Behind a servo motor's frame (60 mm square, its corners notched for M5 mounting screws on a 70 circle and their key, 54 mm bore, O-ring, 3 mm dowel at (15.8, -25.8)), this housing, needed 20,000 times a year, holds a brake of up to 1.6 N m and the rear bearing, loaded with 73 N. From axis and front face: the brake, 50.4 mm across in front, ends at z 23 in a 47.97 pilot, with three M2.5 screws on a 42 circle from 45 degrees and a 2.5 dowel at radius 21.4, 225 degrees; the 30 x 9 bearing starts at z 22.5, with a 1 mm spring washer behind. M3 bolt heads bear at z 11.5, at (15.8, 25.8) and its quarter turns. A cover with a 50.3 spigot and 1.5 O-ring closes z 28.5, with M3 screws at (-15.8, 25.8) and quarter turns; an encoder with a 23.9 pilot sits at z 34, on two M2 screws (39 circle, 135 degrees). A 9.2 x 5.3 receptacle, glued in, with four M2 screws on 16 x 7 for its plug, faces up at (2, 31.5, 19.4), turned 17 degrees clockwise as seen from above; four 0.7 leads pass rearward at radius 22.1, 85 degrees.

Pads, lobes and a boss on one body call for a die casting in A380. The outside has 0.9 degrees of draft and the brake's room 2. A slide forms the turned pad.

The seats that must run true are turned in one chucking: the 53.94 front spigot, the 48 mm brake seat and the 30.01 bearing seat, in which the outer ring can float under its washer. Behind it a lip with a 24 mm bore backs the washer, centres the encoder and leaves room for a sleeve to press on the bearing's inner ring.

A 2.8 mm floor separates the brake from a tray under the cover. The brake's screws pass through it, and so do the leads, in a 5.6 mm port. The tray's rim has a 52.6 mm gland, which squeezes the cover's O-ring by 23%.

Bolt heads are sunk to z 11.5 in 5.8 mm counterbores. Three of the other lobes are cored from the front to keep their walls even; the fourth stays solid for the dowel.

The model, in CadQuery:

```python
"""Brake housing."""

import math
import cadquery as cq

SIZE = 60
NOTCH, NOTCH_R, EDGE_R = 20, 4.5, 2  # corner notches leave room for the M5 mounting screws and their key
BORE_D = 54  # the frame's bore, which the front spigot enters
SPIGOT_D = BORE_D - 0.06
LEAD_IN = 0.4
GLAND_LEAD = 0.3
LOBE_X, LOBE_Y = 15.8, 25.8  # screw places in the eight lobes
TIE_AT_XY = [(LOBE_X, LOBE_Y), (-LOBE_Y, LOBE_X), (-LOBE_X, -LOBE_Y), (LOBE_Y, -LOBE_X)]
COVER_SCREW_XY = [(-x, y) for x, y in TIE_AT_XY]
DOWEL_XY = COVER_SCREW_XY[2]
DOWEL_HOLE_D = 3.1
DOWEL_HOLE_L = 4
CLEAR = {2: 2.4, 2.5: 2.9, 3: 3.4}  # clearance holes
PITCH = {2: 0.4, 2.5: 0.45, 3: 0.5, 5: 0.8}
FLANGE_T = 8
REAR_BEARING = (10, 30, 9, 16.4)  # 6200
WAVE_H = 1
FRAME_AT, FRAME_L = FLANGE_T, 64
PLATE_AT = 69.6
PLATE_T = 2
DISC_T = 2
CENTRE_T = 0.8
ARMATURE_T = 2.6
BRAKE_GAP = 0.2
DISC_AT = PLATE_AT + PLATE_T
CENTRE_AT = DISC_AT + DISC_T
ARMATURE_AT = CENTRE_AT + CENTRE_T + DISC_T
YOKE_AT = ARMATURE_AT + ARMATURE_T + BRAKE_GAP
YOKE_D = 48.6
YOKE_L = 15.8
YOKE_SEAT_D = 48
GROOVE_D1 = 37
SPRING_PCD = (GROOVE_D1 + YOKE_D) / 2
YOKE_SCREW_PCD = 42
YOKE_SCREW_ANGLE = 45
YOKE_DOWEL_ANGLE = 225
YOKE_DOWEL_SEAT_D = 2.48
OUTLET_ANGLE = 85
HOUSING_AT, HOUSING_L, HOUSING_DRAFT = FRAME_AT + FRAME_L, 28.5, 0.9
HOUSING_SPIGOT_L, ROOM_D, ROOM_DRAFT, YOKE_SEAT_L = 3.5, 51.2, 2, 2
FLOOR_Z = YOKE_AT + YOKE_L - HOUSING_AT
REAR_BEARING_AT = YOKE_AT + YOKE_L - 0.5
LIP_Z = REAR_BEARING_AT + REAR_BEARING[2] + WAVE_H - HOUSING_AT
REAR_SEAT_D = REAR_BEARING[1] + 0.01  # the outer ring floats
BOSS_D, BOSS_Z, BOSS_DRAFT, LIP_D = 35, 34, 2.5, 24
TRAY_D, TRAY_L = 50.6, 2.7  # takes the cover's spigot
COVER_GLAND_D = 52.6
COVER_GLAND_L = 2
TRAY_Z = HOUSING_L - TRAY_L
TIE_HEAD_D, TIE_HEAD_Z = 5.8, 11.5
LOBE_CORE_D, LOBE_CORE_L, LOBE_CORE_DRAFT = 4.4, 14, 2.6
COVER_THREAD_L, ENCODER_THREAD_L = 7, 7.2
PORT_D = 5.6
PORT_R = 21.1
LUG_PCD, LUG_D, LUG_ANGLE = 39, 5.4, 135
PAD_TURN = -17
BRAKE_PAD_X, BRAKE_PAD_AT, BRAKE_PAD_TOP = 2, 91.4, 31.5
PAD_W, PAD_L, PAD_R, PAD_HOLES, PAD_THREAD_L = 20.6, 11.6, 2.3, (16, 7), 3.5  # M2 for the plugs' screws
SIGNAL_W = 9.2
SIGNAL_L = 5.3
SIGNAL_R = 0.6
SIGNAL_SUNK, SIGNAL_PLAY, THROAT_W, THROAT_L, THROAT_DEPTH = 1.5, 0.1, 6.6, 4.2, 6.5
THROAT_R, THROAT_DRAFT = 1.4, 4.5


def tan(degrees):
    return math.tan(math.radians(degrees))


def polar(r, degrees):
    return r * math.cos(math.radians(degrees)), r * math.sin(math.radians(degrees))


def circle_of(pcd, count, start=0):
    return [polar(pcd / 2, start + k * 360 / count) for k in range(count)]


def on_top(x, y, z, turn=0):
    """A plane that faces up; its x runs to the right as seen from the shaft end, its y toward the rear."""
    return cq.Plane((x, y, z), (-math.cos(math.radians(turn)), 0, math.sin(math.radians(turn))), (0, 1, 0))


BRAKE_PAD = on_top(BRAKE_PAD_X, BRAKE_PAD_TOP, BRAKE_PAD_AT - HOUSING_AT, PAD_TURN)  # in the housing
YOKE_SCREW_XY = circle_of(YOKE_SCREW_PCD, 3, YOKE_SCREW_ANGLE)
YOKE_DOWEL_XY = polar(SPRING_PCD / 2, YOKE_DOWEL_ANGLE)
PORT_XY = polar(PORT_R, OUTLET_ANGLE)
LUG_XY = circle_of(LUG_PCD, 2, LUG_ANGLE)


def turned(points):
    """A profile of (radius, z) points, revolved about z."""
    return cq.Workplane("XZ").polyline(points).close().revolve(360, (0, 0, 0), (0, 1, 0))


def rounded(width, length, radius):
    return cq.Sketch().rect(width, length).vertices().fillet(radius).reset()


def discs(places, d, z, length, taper=0):
    return cq.Workplane("XY", origin=(0, 0, z)).pushPoints(places).circle(d / 2).extrude(length, taper=taper)


def body_outline():
    half, notch = SIZE / 2, NOTCH
    points = [(half, -notch), (half, notch), (notch, notch), (notch, half), (-notch, half), (-notch, notch),
              (-half, notch), (-half, -notch), (-notch, -notch), (-notch, -half), (notch, -half), (notch, -notch)]
    inner = cq.selectors.BoxSelector((-notch - 1, -notch - 1, -1), (notch + 1, notch + 1, 1))
    return (
        cq.Sketch()
        .polygon(points + points[:1])
        .vertices(inner).fillet(NOTCH_R).reset()
        .vertices(">X or <X or >Y or <Y").fillet(EDGE_R).reset()
    )


def lugged_disc(d, lug_d, z=0):
    """The outline of a disc with the encoder's two screw lugs, which lie on x."""
    r, lug_r, lug_x, fillet_r = d / 2, lug_d / 2, LUG_PCD / 2, 1
    fillet_y = lug_r + fillet_r
    fillet_x = math.sqrt((r + fillet_r) ** 2 - fillet_y ** 2)
    x, y = fillet_x * r / (r + fillet_r), fillet_y * r / (r + fillet_r)  # where the fillets meet the disc
    return (
        cq.Workplane("XY", origin=(0, 0, z))
        .moveTo(fillet_x, -lug_r)
        .lineTo(lug_x, -lug_r)
        .threePointArc((lug_x + lug_r, 0), (lug_x, lug_r))
        .lineTo(fillet_x, lug_r)
        .tangentArcPoint((x, y), relative=False)
        .threePointArc((0, r), (-x, y))
        .tangentArcPoint((-fillet_x, lug_r), relative=False)
        .lineTo(-lug_x, lug_r)
        .threePointArc((-lug_x - lug_r, 0), (-lug_x, -lug_r))
        .lineTo(-fillet_x, -lug_r)
        .tangentArcPoint((-x, -y), relative=False)
        .threePointArc((0, -r), (x, -y))
        .tangentArcPoint((fillet_x, -lug_r), relative=False)
        .close()
    )


def tapped_holes(places, d, length):
    """Blind threads with their core holes and drill points, to be subtracted; they run toward -z of the workplane."""
    core, depth = (d - PITCH[d]) / 2, core_depth(d, length)
    hole = turned([(0, 0), (d / 2, 0), (d / 2, -length), (core, -length), (core, -depth), (0, -depth - core * tan(20))]).val()
    return places.eachpoint(lambda loc: hole.moved(loc), True)


def core_depth(d, length):
    return length + 2 * PITCH[d]


def facing_rear(places, z):
    return cq.Workplane("XY", origin=(0, 0, z)).pushPoints(places)


def housing_blank():
    """The drafted body with the brake pad, the tray for the cover and the bearing boss."""
    gland, floor = COVER_GLAND_D / 2, HOUSING_L - COVER_GLAND_L
    body = cq.Workplane("XY").placeSketch(body_outline()).extrude(HOUSING_L, taper=HOUSING_DRAFT)
    pad = (
        cq.Workplane(BRAKE_PAD)
        .workplane(offset=-2.5)
        .placeSketch(rounded(PAD_W + 0.2, PAD_L + 0.2, PAD_R))
        .extrude(2.5, taper=5)
        .faces(">Y").edges().fillet(0.4)
    )
    tray = turned([(0, TRAY_Z), (TRAY_D / 2, TRAY_Z), (TRAY_D / 2, floor), (gland, floor), (gland, HOUSING_L - GLAND_LEAD),
                   (gland + GLAND_LEAD, HOUSING_L), (0, HOUSING_L)])
    boss = (
        lugged_disc(BOSS_D, LUG_D + 0.4, TRAY_Z)
        .extrude(BOSS_Z - TRAY_Z, taper=BOSS_DRAFT)
        .rotate((0, 0, 0), (0, 0, 1), LUG_ANGLE)
    )
    return (
        body.union(pad).cut(tray).union(boss)
        .edges()
        .filter(lambda e: abs(e.Center().z - TRAY_Z) < 0.01 and e.BoundingBox().zlen < 0.01)
        .fillet(0.5)
    )


def receptacle_seat(pad):
    """The sunk seat of a signal receptacle."""
    seat = rounded(SIGNAL_W + 2 * SIGNAL_PLAY, SIGNAL_L + 2 * SIGNAL_PLAY, SIGNAL_R)
    return cq.Workplane(pad).placeSketch(seat).extrude(-SIGNAL_SUNK)


def housing_throat():
    """The way of the brake leads, from the receptacle's seat into the housing."""
    throat = (
        cq.Workplane(BRAKE_PAD)
        .workplane(offset=-SIGNAL_SUNK)
        .placeSketch(rounded(THROAT_W, THROAT_L, THROAT_R))
        .extrude(-THROAT_DEPTH, taper=THROAT_DRAFT)
    )
    return receptacle_seat(BRAKE_PAD).union(throat)


def lobe_cores():
    """Cored holes that keep the lobes' walls even; the dowel's lobe is left out."""
    return discs([p for p in COVER_SCREW_XY if p != DOWEL_XY], LOBE_CORE_D, -1, LOBE_CORE_L + 1, LOBE_CORE_DRAFT)


def room_radius(z):
    return ROOM_D / 2 - (z + HOUSING_SPIGOT_L) * tan(ROOM_DRAFT)


def housing_bore():
    ledge, seat, bearing = FLOOR_Z - YOKE_SEAT_L, YOKE_SEAT_D / 2, REAR_SEAT_D / 2
    return [(seat + LEAD_IN, ledge), (seat, ledge + LEAD_IN), (seat, FLOOR_Z), (bearing + LEAD_IN, FLOOR_Z), (bearing, FLOOR_Z + LEAD_IN), (bearing, LIP_Z),
            (LIP_D / 2, LIP_Z), (LIP_D / 2, BOSS_Z)]


spigot, front, ledge = SPIGOT_D / 2, -HOUSING_SPIGOT_L, FLOOR_Z - YOKE_SEAT_L
housing = (
    housing_blank()
    .union(turned([(0, front), (spigot - LEAD_IN, front), (spigot, front + LEAD_IN), (spigot, 0), (0, 0)]))
    .cut(turned([(0, front), (room_radius(front), front), (room_radius(ledge), ledge), *housing_bore(), (0, BOSS_Z)]))
    .cut(housing_throat())
    .cut(lobe_cores())
    .copyWorkplane(cq.Workplane("XY", origin=(0, 0, HOUSING_L)))
    .pushPoints(TIE_AT_XY)
    .cboreHole(CLEAR[3], TIE_HEAD_D, HOUSING_L - TIE_HEAD_Z, HOUSING_L)
)
for places, d in ((YOKE_SCREW_XY, CLEAR[2.5]), ([YOKE_DOWEL_XY], YOKE_DOWEL_SEAT_D), ([PORT_XY], PORT_D)):
    housing = housing.cut(discs(places, d, FLOOR_Z, TRAY_Z - FLOOR_Z))
housing = (
    housing
    .cut(discs([DOWEL_XY], DOWEL_HOLE_D, 0, DOWEL_HOLE_L))
    .cut(tapped_holes(facing_rear(COVER_SCREW_XY, HOUSING_L), 3, COVER_THREAD_L))
    .cut(tapped_holes(facing_rear(LUG_XY, BOSS_Z), 2, ENCODER_THREAD_L))
    .cut(tapped_holes(cq.Workplane(BRAKE_PAD).rarray(*PAD_HOLES, 2, 2), 2, PAD_THREAD_L))
)

result = housing
```
